Design the chest of a reception robot, the half that people see. Datum: the middle of the hips, in the plane where it meets the back half; forward is -y. A touch display, 165 × 100 × 5.5 mm with a lit area of 154 × 86, faces 20° upward; the chest's surface over its middle is 79.5 mm forward and 186 up. A bracket on the robot's frame backs the display and carries this part by screws at x ±60, heights 122 and 238, through tabs whose front faces lie 83.8 and 48 mm forward. A lit emblem in a 55 mm ring, with a flange 58 mm across and 1.5 thick at its back, sits at height 78, its seat 78 mm forward; its circuit board needs screws at x ±35. A 6 mm microphone goes at height 239. Screws from the back half arrive at (±30, 13), (±93, 13) and (±119, 252) in x and height, and meet this part 20, 18 and 10 mm forward. The neck needs an opening 86 mm wide, 23 mm forward. The arms hang at x ±124 from a 12 mm bar at height 220 and slope 45° forward and down; this part's shoulders cover their upper ends from in front. Fingers press the display with 10 N. Yearly need: 1,500.

No screw should show from in front, so every unit goes in from behind and is held on the inside. A sculpted shell at 1,500 a year is a moulding; I use ABS with a 2.5 mm wall, drafted from the parting.

The chest is cut to a flat at 20° for the display. The window is 156 × 88 mm, at the wall's back 1 mm more than the lit area on each side, and its rim covers the panel's edge. It is cut along the mould's pull, so at the wall's face its upper edge lies 1 mm lower, level with the lit area; that edge must go up 1 mm before the mould is cut, to keep the margin there too. Ledges and cheeks leave the panel about 0.5 mm on each side. A finger's push goes back into the bracket, not into this shell.

The emblem's hole starts at 55.3 mm and narrows outward, as draft for the mould. The ring's 58 mm flange stops on the socket's end, so the ring cannot fall out forward. The microphone has its own pocket and a 2.5 mm port.

Six posts, 7 mm thick at their tips, take the back half's screws. A tongue 1.2 mm thick and 2 high along the gentle stretches of the rim keeps the halves flush.

The part in CadQuery (millimetres):

```python
"""Torso front."""

import math
import cadquery as cq

WALL = 2.5
DRAFT, END_DRAFT, PIN_DRAFT, PILOT_DRAFT = 1.5, 0.8, 0.6, 0.5  # show faces; ends of shells; bosses and ribs; cored holes
RIB = 1.5
LIP = 1.2
LIP_H = 2
LIP_STEP = 4
ST29 = (2.3, 6.5)  # pilot, boss
ST35 = (2.8, 7)
FRONT = -1
BACK = 1
SIDES = (1, -1)  # left, right
TORSO_H = 247.5
TRUNK = [(0, 111, 52, 58, 4, 4), (22, 107, 54, 61, 3.6, 3.9), (55, 92, 56, 66, 2.8, 3.7), (110, 93, 62, 82, 3, 3.7), (180, 95, 56, 100, 3, 4), (TORSO_H, 94, 46, 104, 3, 4.5)]
SCREEN, SCREEN_Y, SCREEN_Z, SCREEN_TILT = (154, 86), -79.5, 186, 20
EMBLEM_Z = 78
EMBLEM_D = 55
EMBLEM_SEAT = -78
SHOULDER_X = 124
SHOULDER = [(209, 43, 53, 40, 2.5, 2.4, -5), (217, 43.8, 52.5, 41.5, 2.5, 2.4, -5), (265, 44, 51.5, 42, 2.4, 2.4, -5)]
SHOULDER_DOME = 41
MIC_Z, MIC_D, MIC_PORT, MIC_Y = 239, 6, 2.5, -56
MIC_MOUTH, PINHOLE_X, PINHOLE_D = 6, 14, 1.5
TORSO_SCREWS = [(s * x, y, z) for x, y, z in ((30, -20, 13), (93, -18, 13), (119, -10, 252)) for s in SIDES]
NECK_GAP = (43, -23)  # opening under the collar: half width, front
DISPLAY, PAD = (165, 100, 5.5), 6.5  # outline of a 7-inch panel, and the foam behind it
DISPLAY_PLAY, SCREEN_MARGIN = 0.5, 1  # on each side: of the panel in its pocket
MOUNT_T = 1.2
MOUNT_SLOPE = 52
MOUNT_X = 60
MOUNT_TOP = 238
MOUNT_LOW = 122
EMBLEM_BOARD_HOLES = [(-35, 0), (35, 0)]
FLANGE = 1.5
X, Y = cq.Vector(1, 0, 0), cq.Vector(0, 1, 0)


def tan(angle):
    return math.tan(math.radians(angle))


def sin(angle):
    return math.sin(math.radians(angle))


def cos(angle):
    return math.cos(math.radians(angle))


def oval(w, h, n, _):
    """Half a superellipse, from +w over the crown to -w."""
    return [(w * math.copysign(abs(cos(a)) ** (2 / n), cos(a)) * (a != 90), h * abs(sin(a)) ** (2 / n) * (a % 180 > 0)) for a in (0, 3, 10, 20, 32, 45, 58, 70, 80, 90, 100, 110, 122, 135, 148, 160, 170, 177, 180)]


def shield(w, h, across, deep):
    """Straight flanks, elliptic corners and a flat front."""
    flank = [(w, (h - deep) * k / 3) for k in range(3)]
    corner = [(w - across * (1 - cos(a)), h - deep * (1 - sin(a))) for a in range(0, 91, 18)]
    quarter = [*flank, *corner, ((w - across) * 0.8, h)]
    return [*quarter, (0, h), *((-y, z) for y, z in reversed(quarter))]


def smooth(points):
    """A clamped uniform cubic B-spline with these control points, drawn through its knots."""
    spans = len(points) - 3
    through = []
    for k in range(spans + 1):
        a, b, c = points[k : k + 3]
        u2, u1, v1, v2 = (min(max(k + d, 0), spans) for d in (-2, -1, 1, 2))
        early = (a * (v1 - k) + b * (k - u2)) * (1 / (v1 - u2))
        late = (b * (v2 - k) + c * (k - u1)) * (1 / (v2 - u1))
        through.append((early * (v1 - k) + late * (k - u1)) * (1 / (v1 - u1)))
    tangents = [(points[1] - points[0]) * 3, (points[-1] - points[-2]) * 3]
    return cq.Edge.makeSpline(through, tangents=tangents, parameters=[float(k) for k in range(spans + 1)], scale=False)


def rounded(row, depth, how):
    """Rows that close an end over depth, as a "dome" or "flat" with an edge of that radius."""
    x, w, front, back, *rest = row
    rises = (0.08, 0.2, 0.3, 0.4, 0.5, 0.6, 0.7, 0.8, 0.87, 0.93, 0.97, 0.99, 1) if how == "dome" else (0.25, 0.5, 0.7, 0.87, 0.97, 1)
    return [(x + depth * (1 - math.sqrt(1 - f * f)), *(v * f if how == "dome" else v - abs(depth) * (1 - f) for v in (w, front, back)), *rest) for f in rises]


def evenly(rows, step):
    """Rows at even steps, on curves that pass through the given ones and never overshoot them."""
    steps = [math.hypot(b[0] - a[0], max(abs(v - u) for u, v in zip(a[1:4], b[1:4]))) for a, b in zip(rows, rows[1:])]
    rates = [[(v - u) / h for u, v in zip(a, b)] for a, b, h in zip(rows, rows[1:], steps)]
    slopes = [rates[0], *([2 * p * q / (p + q) if p * q > 0 else 0 for p, q in zip(a, b)] for a, b in zip(rates, rates[1:])), rates[-1]]
    out, count = [], max(round(sum(steps) / step), 8)
    for i in range(count + 1):
        s, k = i * sum(steps) / count, 0
        while k < len(steps) - 1 and s > steps[k]:
            s, k = s - steps[k], k + 1
        t, h = s / steps[k], steps[k]
        out.append([(1 + 2 * t) * (1 - t) ** 2 * a + t * (1 - t) ** 2 * h * p + t * t * (3 - 2 * t) * b + t * t * (t - 1) * h * q for a, b, p, q in zip(rows[k], rows[k + 1], slopes[k], slopes[k + 1])])
    return out


def skin(rows, side, wall=0.0, start=None, end=None, at=0, shape=oval, step=6):
    """A smooth upright solid through rows (height, half width, front, back, two numbers for shape, side shift), set in by wall.
    side: the half in front (-Y) or behind (+Y), drafted from the parting. start, end: (depth, "dome" or "flat"), or open."""
    rows = [(*r, 0)[:7] for r in rows]
    near = lambda k: (rows[max(k - 1, 0)], rows[min(k + 1, len(rows) - 1)])
    slant = lambda k, i: math.hypot(1, (near(k)[1][i] - near(k)[0][i]) / (near(k)[1][0] - near(k)[0][0]))
    rows = [(r[0], *(r[i] - wall * slant(k, i) for i in (1, 2, 3)), *(v - wall * (shape is shield) for v in r[4:6]), r[6]) for k, r in enumerate(rows)]
    for way, how in ((1, start), (-1, end)):
        first, *rest = rows[::way]
        if how:
            rows = (rounded((first[0] + way * wall, *first[1:]), way * max(how[0] - wall, 1), how[1]) + rest)[::way]
    rows = evenly(rows, step)
    past, wires = int(wall > 0), []
    for k, (x, w, front, back, a, b, shift) in enumerate(rows):
        tilt = tan(END_DRAFT) * (1 - 2 * (x - rows[0][0]) / (rows[-1][0] - rows[0][0]))
        h = (front if side == FRONT else back) + past
        lean = min(tan(DRAFT) * min(slant(k, 1), 3) * h / w, 0.5)
        points = shape(w, h, *((b, a) if side == BACK and shape is oval else (a, b)))
        edge = smooth([cq.Vector(at + shift + y * (1 - lean * z / h), side * (z - past), x + tilt * (z - past)) for y, z in points])
        wires.append(cq.Wire.assembleEdges([edge, cq.Edge.makeLine(edge.endPoint(), edge.startPoint())]))
    loft = cq.Solid.makeLoft(wires)
    parting = min(loft.Faces(), key=lambda f: side * f.Center().y)
    faces = [cq.Face.makeFromWires(f.outerWire()) if f.isSame(parting) else f for f in loft.Faces()]
    return cq.Solid.makeSolid(cq.Shell.makeShell(faces)).fix()


def rod(at, way, d, length, draft=0.0):
    if draft:
        return cq.Solid.makeCone(d / 2, d / 2 + length * tan(draft), length, at, way)
    return cq.Solid.makeCylinder(d / 2, length, at, way)


def reach(room, at, way):
    """How far the wall of a room lies from a point."""
    start = cq.Vector(at)
    inside = cq.Edge.makeLine(start, start + way * 200).intersect(room.val())
    return max((v.Center() - start).dot(way) for v in inside.Vertices())


def bosses(room, seats, way, screw):
    """Posts from the seats to the wall, and their pilot holes, cored down to the wall or ten diameters deep."""
    pilot, boss = screw
    lengths = [reach(room, at, way) for at in seats]
    posts = [rod(at, way, boss, length + 25, PIN_DRAFT) for at, length in zip(seats, lengths)]
    return posts, [rod(at, way, pilot, min(length - 0.5, 10 * pilot), -PILOT_DRAFT) for at, length in zip(seats, lengths)]


def wedge(at, way, across, width, thick, length, draft=PIN_DRAFT):
    """A rib or a notch's steel: width x thick at its tip, growing with its draft."""
    grow = length * tan(draft)
    plane = cq.Plane(at, across, way.cross(across) * -1)
    block = cq.Solid.makeWedge(width, length, thick, -grow, -grow, width + grow, thick + grow)
    return block.translate(cq.Vector(-width / 2, 0, -thick / 2)).moved(cq.Location(plane))


def along(wire, point, count):
    """Where on a closed wire a point lies, as a share of its length."""
    gap = lambda d: (wire.positionAt(d % 1) - point).Length
    place = min((k / count for k in range(count)), key=gap)
    for step in (1e-4, 1e-5, 1e-6, 1e-7):
        place = min([place + k * step for k in range(-20, 21)], key=gap)
    return place


def rim_runs(room):
    """The gently curved stretches of a hollow half's mouth: points on the parting, each with the way into the wall.
    The points are counted from the lower outer corner of the right shoulder."""
    face = room.faces("<Y")
    mouth = face.val().outerWire()
    first = face.vertices(cq.selectors.NearestToPointSelector((-SHOULDER_X - 36, 0, SHOULDER[0][0]))).val().Center()
    count = round(mouth.Length() / LIP_STEP)
    start = along(mouth, first, count)
    points = [cq.Vector(p.x, 0, p.z) for p in mouth.positions([(start + k / count) % 1 for k in range(count)])]
    outward = Y * math.copysign(1, sum(a.cross(b).dot(Y) for a, b in zip(points, points[1:] + points[:1])))
    corner = lambda k: math.degrees((points[k % count] - points[k % count - 1]).getAngle(points[(k + 1) % count] - points[k % count])) > 14
    corners = [k for k in range(count) if corner(k)]
    runs = [range(a + 1, b) for a, b in zip(corners, [*corners[1:], corners[0] + count]) if b - a > 6]
    return [[(points[k % count], (points[(k + 1) % count] - points[k % count - 1]).cross(outward).normalized()) for k in run] for run in runs]


def lip_bands(room):
    """Strips along those stretches, for the tongue."""
    bands = []
    for run in rim_runs(room):
        inner, outer = (cq.Edge.makeSpline([at + out * width for at, out in run[1:-1]]) for width in (-0.8, LIP))
        ends = cq.Edge.makeLine(inner.endPoint(), outer.endPoint()), cq.Edge.makeLine(outer.startPoint(), inner.startPoint())
        bands.append(cq.Face.makeFromWires(cq.Wire.assembleEdges([inner, ends[0], outer, ends[1]])))
    return bands


def tongues(shell, bands):
    rim = [f for f in shell.faces("%PLANE").vals() if abs(f.Center().y) < 0.01 and f.normalAt().y > 0.99]
    return [cq.Solid.extrudeLinear(f, Y * LIP_H) for face in rim for band in bands for f in face.intersect(band).Faces() if f.Area() > 2 * LIP]


SCREEN_NORMAL = cq.Vector(0, -cos(SCREEN_TILT), sin(SCREEN_TILT))
SCREEN_PLANE = cq.Plane((0, SCREEN_Y, SCREEN_Z), X, SCREEN_NORMAL)
MOUNT_PLANE = cq.Plane(SCREEN_PLANE.toWorldCoords((0, 0, -WALL - DISPLAY[2] - PAD)), X, SCREEN_NORMAL)  # the display bracket's front


def facet(z):
    """The chest's depth at a height, with stock for the screen's flat."""
    return 1.6 - SCREEN_Y + (SCREEN_Z - z) * tan(SCREEN_TILT)


BREAST = [(15, 24, 70, 15, 16), (34, 33, 82, 22, 17), (52, 44, 89.5, 30, 18), (78, 64, 97.5, 38, 20), (103, 86, 102, 32, 20), (122, 92, 102.5, 15, 14), *((z, 93, facet(min(z, TORSO_H - 5)), 7, 9) for z in (138, 165, 215, TORSO_H - 0.5))]
CHEST = [(z, half, depth, depth, *corner) for z, half, depth, *corner in BREAST]


def torso_form(side, wall=0.0):
    cap = skin(SHOULDER, side, wall, end=(SHOULDER_DOME, "dome"), at=SHOULDER_X, step=5)
    form = cq.Workplane(obj=skin(TRUNK, side, wall, (4, "flat"), (7, "flat"), step=4))
    if side == FRONT:
        behind = cq.Workplane(SCREEN_PLANE).workplane(offset=-wall).rect(1400, 1400).extrude(-700)
        chest = skin(CHEST, side, wall, (9, "flat"), (4, "flat"), shape=shield, step=4)
        form = form.union(cq.Workplane(obj=chest).intersect(behind))
    return form.union(cap).union(cap.mirror("YZ"))


def mount_tabs():
    """Where the front faces of the display bracket's upper and lower tabs lie."""
    return [MOUNT_PLANE.toWorldCoords((0, s * MOUNT_SLOPE, 0)).y + s * (MOUNT_T + MOUNT_T * (s < 0)) * (1 - cos(SCREEN_TILT)) for s in SIDES]


def mount_seats():
    return [(s * MOUNT_X, y, z) for y, z in zip(mount_tabs(), (MOUNT_TOP, MOUNT_LOW)) for s in SIDES]


def group(solids):
    return cq.Workplane("XY").newObject(solids)


room = torso_form(FRONT, WALL)
posts, pilots = bosses(room, TORSO_SCREWS, -Y, ST35)
inner_posts, inner_pilots = bosses(room, mount_seats() + [(x, EMBLEM_SEAT + FLANGE, EMBLEM_Z + z) for x, z in EMBLEM_BOARD_HOLES], -Y, ST29)
sockets = [rod((0, EMBLEM_SEAT, EMBLEM_Z), -Y, EMBLEM_D + 3.6, 30, 1), rod((0, MIC_Y + 3, MIC_Z), -Y, MIC_D + 3, 12, 1)]
low, high = SCREEN_PLANE.toWorldCoords((0, -DISPLAY[1] / 2, -WALL - DISPLAY[2])), SCREEN_PLANE.toWorldCoords((0, DISPLAY[1] / 2, -WALL))
clear = RIB / 2 + DISPLAY_PLAY
ledges = [wedge((s * 35, y, z), -Y, X, 16, RIB, 14) for s in SIDES for y, z in ((low.y + 1, low.z - clear), (high.y + 5, high.z + clear))]  # the display lies between them
mouth = SCREEN_PLANE.toWorldCoords((0, (MIC_Z - SCREEN_Z) / cos(SCREEN_TILT), 0))
cheeks = [wedge((s * (DISPLAY[0] / 2 + DISPLAY_PLAY + 4), SCREEN_Y + 9, SCREEN_Z), -Y, X, 8, RIB, 14) for s in SIDES]
window = cq.Workplane(SCREEN_PLANE).workplane(offset=-WALL - 0.3).rect(*(v + 2 * SCREEN_MARGIN for v in SCREEN)).val()
half, front = NECK_GAP
neck = wedge((0, front, TORSO_H - 2), Y, X, 2 * half, 8, abs(front) + 1, 1)

shell = (
    torso_form(FRONT)
    .cut(room.cut(group([*posts, *inner_posts, *sockets, *ledges, *cheeks])))
    .cut(cq.Solid.extrudeLinear(window, [], Y * -4))
    .cut(group([rod((0, EMBLEM_SEAT + 0.5, EMBLEM_Z), -Y, EMBLEM_D + 0.3, 30, -1), rod((0, MIC_Y, MIC_Z), Y, MIC_D + 0.15, 4, PIN_DRAFT), rod((0, MIC_Y + 1, MIC_Z), -Y, MIC_PORT, 12)]))
    .cut(group([rod(mouth + SCREEN_NORMAL * 0.5, -SCREEN_NORMAL, MIC_MOUTH + 1, 1.3, -45), rod((PINHOLE_X, MIC_Y + 1, MIC_Z), -Y, PINHOLE_D, 12)]))
    .cut(group([*pilots, *inner_pilots, neck]))
)

result = shell.union(group(tongues(shell, lip_bands(torso_form(BACK, WALL)))))
```
